Three cross members hold the front of a sprayer's 2,000 litre tank above two frame rails. The rails are 80 mm wide, with their centres 330 mm to each side of the middle, and the members stand on their tops. A 4 mm tray, 1,080 mm wide, lies on the members. The worst loaded one carries 15 kN, spread along its length, in a 2.5 g bump. In hard braking the tank's sump also pushes about 10 kN against one member's side, over the middle 500 mm. We need 75 a year, for outdoor use among chemicals.

The load comes from above and, in braking, from the side, so a closed section suits it better than an angle or channel. I take S355 hollow section 80 x 60 x 4 and saw it square to 1,060 mm; it is welded to rails and tray, so there is nothing else to machine.

It lies flat, 60 mm high, which keeps the tank low and gives the tray a flat seat, 64 mm wide between the rounded corners. It is also 80 mm deep in the direction of the braking load: about 1.03 kN·m on 22,000 mm³ is 47 MPa. The bump gives about 0.49 kN·m at mid-span, or 26 MPa. Both are far below the yield of 355, so the wall could be thinner for strength alone. The ends reach 160 mm past the rails to carry the tray almost to its edge, which laps them by 10 mm.

CAD program (build123d, mm):

```python
"""Bearer."""

from build123d import *

BEARER_W = 80
BEARER_H = 60
BEARER_T = 4
BEARER_L = 1060
CUT = Mode.SUBTRACT


def tube_section(w, h, t):
    """EN 10219 hollow section."""
    RectangleRounded(w, h, 2 * t)
    RectangleRounded(w - 2 * t, h - 2 * t, t, mode=CUT)


def cross_tube(length):
    with BuildSketch(Plane.YZ) as section:
        with Locations((0, BEARER_H / 2)):
            tube_section(BEARER_W, BEARER_H, BEARER_T)
    extrude(section.sketch, amount=length / 2, both=True)


with BuildPart() as bearer:
    cross_tube(BEARER_L)

result = bearer.part
```
